Two circuit boards in a pocket quadcopter lie 2.0 mm apart, and the upper one makes about 0.7 W that has to pass into the lower one. The part fills the gap between them; from its centre, one connector's face is 4.85 mm to the side and another's 4.6 mm to the front, and it must touch neither after assembly. The boards are pushed together by hand force on a small plug, so it may not push back hard. Yearly need: 200,000.

The gap varies with the boards and their solder, so the pad must be soft and start thicker than the gap. I use a tacky, filled silicone that conducts 2 W/mK, cut with a steel-rule die to 7 × 7 × 2.5 mm. The boards squeeze it by a fifth, to 2.0 mm.

Squeezed, it spreads to about 7.8 mm square, so its edge lies 3.9 mm from the centre. The nearer connector is at 4.6 mm.

Its resistance is 0.002 / (2 × 60 × 10⁻⁶) = 17 K/W, so 0.7 W costs about 12 K. Its own tack holds it on the lower board until the upper one is plugged on.

The part in CadQuery (millimetres):

```python
"""Heat pad."""

import cadquery as cq

pad_round = 1
heat_pad_size = (7, 7, 2.5)

result = (
    cq.Workplane("XY")
    .box(*heat_pad_size, centered=(True, True, False))
    .edges("|Z")
    .fillet(pad_round)
)
```
